- Bearing for three screwed hinges in a prosthetic thumb. A link turns on it while an M2.5 screw holds it still.
- At two of the hinges a link has a reamed 4 mm eye, 2.8 mm long, over a 0.3 mm washer with a 3.85 mm bore. It needs about 0.15 mm of end play.
- At the third turns an arm, 3.6 mm thick with a 4 mm hole. A recess 8.2 mm across leaves 2.8 mm of it under a disc spring with a 4.2 mm bore that must be squeezed to 0.45 mm.
- Each bush stands in a seat 4 mm across and 0.5 mm deep, with the M2.5 thread below it.
- The screw is 7 mm long, with a flat 5 mm head.
- The mating links are soft stainless steel.
- Washed daily, greased; 600 a year.

Soft stainless eyes gall on stainless, so the bush is phosphor bronze. It is turned from bar.

The outside is 3.9 mm, which gives the 4 mm eyes 0.1 mm of play. The barrel is 3.75 mm long: 0.5 mm stands in the seat, and 3.25 mm is left for washer, eye and 0.15 mm of end play. The same 3.25 mm holds what the recess leaves of the arm and the squeezed spring (2.8 + 0.45), so one bush serves all three hinges.

A flange 5 mm across and 0.4 mm thick keeps the link or the spring on, and matches the screw's head. Because the screw clamps the bush against the bottom of its seat, it can be tightened fully without pinching the hinge. The 2.6 mm bore clears the M2.5 screw, which still has 2.85 mm beyond the bush.

The part in build123d (millimetres):

```python
"""Hinge bush."""

from build123d import *

EYE_D = 4
EYE_LENGTH = 2.8
EYE_PLAY, END_PLAY = 0.1, 0.15  # the eyes are greased with PTFE paste
GAP = 0.3
JOURNAL = GAP + EYE_LENGTH + END_PLAY  # from the mouth of the seat to the flange
PILOT = 0.5
BUSH_BORE, BUSH_LEAD, BUSH_FLANGE_D, BUSH_FLANGE = 2.6, 0.1, 5, 0.4


def tube(outside, bore, length):
    with BuildPart() as part:
        with BuildSketch():
            Circle(outside / 2)
            Circle(bore / 2, mode=Mode.SUBTRACT)
        extrude(amount=length)
    return part.part


def bush(outside, bore, reach, flange_d, flange):
    """A flanged bush; the flange's outer face is z = 0."""
    with BuildPart() as part:
        add(tube(outside, bore, flange + reach))
        chamfer(part.faces().sort_by(Axis.Z)[-1].outer_wire().edges(), BUSH_LEAD)
        add(tube(flange_d, bore, flange))
    return part.part


HINGE_BUSH = (EYE_D - EYE_PLAY, BUSH_BORE, JOURNAL + PILOT, BUSH_FLANGE_D, BUSH_FLANGE)

result = bush(*HINGE_BUSH)
```
